In the left front corner of a dining chair's seat frame, something must take the pull of the two bolts that hold the leg. The front and side members, 44 mm high, each end against the leg there and are not joined to each other; their inner faces, carried on, meet at 85.5°. Measured from that corner, the bolts' line starts at the leg 3 mm inward and 9 mm back, and runs at 45° to the front member. The bolts are M6, 13 mm below and 6 mm above mid-height, and pull 2,500 N each. Their 18 mm washers must seat 49 mm from the leg.

All of the pull has to reach the two members, and none may go straight to the leg. The frame is glued up at the factory; a customer tightens the bolts with a key from inside. Nothing may show above or below the frame. We need 20,000 a year.

A beech block across the corner does it, mitred to lie flat on both members and glued to them. The bolts draw it towards the corner, where a loose block would wedge the members apart, so the glue takes the pull: about 5,000 × cos 45° = 3,500 N along each mitre, or 2 MPa on the smaller one's 39 × 44 mm. Wood glue in beech holds more than that. The block is 30 mm thick; with the washers 49 mm out, 19 mm of air stays between it and the leg.

The bolts bend it like a short beam. Between the middles of the mitres, 46 and 32 mm from the bolts, the moment is 5,000 × 46 × 32 / 78 = 94,000 N·mm. Less two 8 mm holes, the section has 4,200 mm³, so the stress is about 22 MPa.

The height is 44 mm, flush with the frame. The lower washer then just reaches the edge (13 + 9 = 22 mm), so a larger one won't fit, and the wood beneath takes 12 MPa. That is more than I like, and it will bed in slightly.

Two countersunk screws a side hold the block while the glue sets. They run square to its inner face, where a driver reaches them.

The part in CadQuery (millimetres):

```python
"""Front block left, drawn as the right one and mirrored.

The origin is on the block's inner face, on the bolts' line and at the aprons' mid-height; y points down on the chair, z into the seat frame.
"""

import math
import cadquery as cq

APRON_H = 44
APRON_T = 20
FRONT_INSET, SIDE_INSET, SIDE_ANGLE = 4, 2, 4.5
LEG_X, LEG_T, LEG_D = 167, 30, 39  # LEG_X: the inner face
FLAT = 12
BLOCK_T = 30  # the corner blocks are as high as the aprons
BLOCK_GRIP = 16  # the wood under each screw's head
FRONT_BOLT_ANGLE = 45
SCREW_ROWS, LEG_ROWS = (-10, 10), (-13, 6)  # heights from the aprons' middle; the legs' bolts stand low, away from the end grain
BOLT_D = 6
BOLT_HOLE = 8
LONG_BOLT = 70
WASHER_T = 1.6
LOCK_T = 1.6
INSERT_DRIVE = 4
INSERT_SINK = 2
ENGAGED = 2 * BOLT_D  # the least thread that a bolt takes in an insert
SCREW_HEAD = 8
SCREW_HOLE = 4.5


def heading(angle):
    """A level direction on the chair."""
    return cq.Vector(math.cos(math.radians(angle)), math.sin(math.radians(angle)), 0)


GRIP = LONG_BOLT - LOCK_T - WASHER_T - INSERT_SINK - INSERT_DRIVE - ENGAGED

# The block's axes and origin, in the chair's plan: x from the chair's middle, y back from the legs' front faces
ALONG = heading(FRONT_BOLT_ANGLE)
OUT = heading(FRONT_BOLT_ANGLE + 90)
ORIGIN = cq.Vector(LEG_X + FLAT / 2, LEG_D - FLAT / 2, 0) + OUT * GRIP

# The aprons' inner faces: a point and the normal
SIDE_NORMAL = heading(SIDE_ANGLE)
SIDE_INNER = (cq.Vector(LEG_X + LEG_T - SIDE_INSET, LEG_D, 0) - SIDE_NORMAL * APRON_T, SIDE_NORMAL)
FRONT_INNER = (cq.Vector(0, FRONT_INSET + APRON_T, 0), heading(90))


def reach(apron, depth):
    """The block's x where it meets an apron, at a depth below its inner face."""
    point, normal = apron
    start = ORIGIN - OUT * depth
    return (point - start).dot(normal) / ALONG.dot(normal)


def make_block():
    profile = [
        (reach(FRONT_INNER, 0), 0),
        (reach(SIDE_INNER, 0), 0),
        (reach(SIDE_INNER, BLOCK_T), -BLOCK_T),
        (reach(FRONT_INNER, BLOCK_T), -BLOCK_T),
    ]
    bolts = [(0, -z) for z in LEG_ROWS]  # the block's y points down on the chair
    screws = [(reach(apron, BLOCK_GRIP), -z) for apron in (SIDE_INNER, FRONT_INNER) for z in SCREW_ROWS]
    return (
        cq.Workplane("XZ")
        .polyline(profile)
        .close()
        .extrude(APRON_H / 2, both=True)
        .faces(">Z")
        .workplane(origin=(0, 0, 0))
        .pushPoints(bolts)
        .hole(BOLT_HOLE)
        .faces(">Z")
        .workplane(origin=(0, 0, 0))
        .pushPoints(screws)
        .cskHole(SCREW_HOLE, SCREW_HEAD, 90)
    )


result = make_block().mirror("YZ")
```
